- Springy layers between the cells of a battery module, and at both ends of its rows. They take up the cells' tolerance and swelling and keep the rows under pressure.
- Two rows of eight upright cells stand side by side, with 12 mm between the rows. A cell is 160 wide, 50 thick and 116 high, with upright corners rounded to 3 mm.
- Steel straps fix each row's length at 419.8 mm, so nine gaps share 19.8 mm.
- Force wanted: about 2.6 kN a row when new. The cells may swell by 2%; the row should then stay near 6 kN, as the end plates yield at roughly 9.
- The cells are put in by hand with play, before a press closes the rows.
- 10 to 35 °C, up to two charge cycles a day.
- One set for each module: 48,000 sets a year.

Eight cells of 50 mm leave 19.8 mm for nine gaps, or 2.2 mm each. Pads of 3 mm polyurethane foam are squeezed there by 27%. At an estimated 0.17 MPa they press with 0.17 × 154 × 100 = 2.6 kN a row. If the cells swell by 2%, that is 8 mm over nine pads; each is then 1.3 mm thick, squeezed by 56%. The force at that point has to be measured on the chosen foam.

Each pad is 154 mm wide, which is the cell's flat face between its rounded corners, and 100 mm high.

Loose pads would mean eighteen pieces to place in every module. Instead a steel-rule die cuts all of them as one strip. A web joins the left and right pad of each gap, and 6 mm wide ties lead from one gap to the next through the 12 mm space between the rows. The strip is laid to and fro as the cells go in. It stays dry, so the cells can slide until the press shuts.

The part in CadQuery (millimetres):

```python
"""Separator pads. Nine pads of microcellular PU foam across both rows, drawn free. Squeezed by 27 % they press with 0.17 MPa, 2.6 kN a row;
the cells' tolerance gives 18 to 36 %, and 2 % of swelling 56 %, where about 6 kN is wanted and the force has still to be measured.
They stay joined by the limp ties of their die-cut strip, which is laid to and fro as the cells are stacked"""

import cadquery as cq

CELL_W = 160
CELL_T = 50
CELL_H = 116
ROW_CELLS = 8
ROW_GAP = 12
PAD_T, CELL_GAP = 3, 2.2  # a foam pad free, and squeezed by the straps
CELL_PITCH, ROW_X = CELL_T + CELL_GAP, (CELL_W + ROW_GAP) / 2
PAD_Y = [(k - ROW_CELLS / 2) * CELL_PITCH for k in range(ROW_CELLS + 1)]
PAD_W, PAD_H, PAD_TIE, PAD_TIE_SPAN = 154, 100, 6, 68

low, high = (CELL_H - PAD_TIE_SPAN) / 2, (CELL_H + PAD_TIE_SPAN) / 2

# the two faces of the folded strip, which ends at half height in the first and last pads
zigzag, other = [], []
for k, y in enumerate(PAD_Y):
    if k % 2:
        zigzag += [(y + PAD_T / 2, low), (y + PAD_T / 2, high - PAD_T)]
        other += [(y - PAD_T / 2, low + PAD_T), (y - PAD_T / 2, high)]
    else:
        zigzag += [(y - PAD_T / 2, high - PAD_T), (y - PAD_T / 2, low)]
        other += [(y + PAD_T / 2, high), (y + PAD_T / 2, low + PAD_T)]
for face in (zigzag, other):
    face[0], face[-1] = (face[0][0], CELL_H / 2), (face[-1][0], CELL_H / 2)

# the bends have the inside radius PAD_T
ties = (
    cq.Workplane("YZ", origin=(-PAD_TIE / 2, 0, 0))
    .polyline(zigzag + other[::-1])
    .close()
    .extrude(PAD_TIE)
    .edges("|X")
    .edges("<<Z[1] or >>Z[1]")
    .fillet(PAD_T)
    .edges("|X")
    .edges("<Z or >Z")
    .fillet(2 * PAD_T)
)

web = PAD_TIE_SPAN - 6 * PAD_T
middle = cq.Workplane("XY", origin=(0, 0, CELL_H / 2))
webs = middle.pushPoints([(0, y) for y in PAD_Y]).box(2 * ROW_X - PAD_W, PAD_T, web)
pads = middle.pushPoints([(x, y) for x in (-ROW_X, ROW_X) for y in PAD_Y]).box(PAD_W, PAD_T, PAD_H)

result = ties.union(webs).union(pads)
```
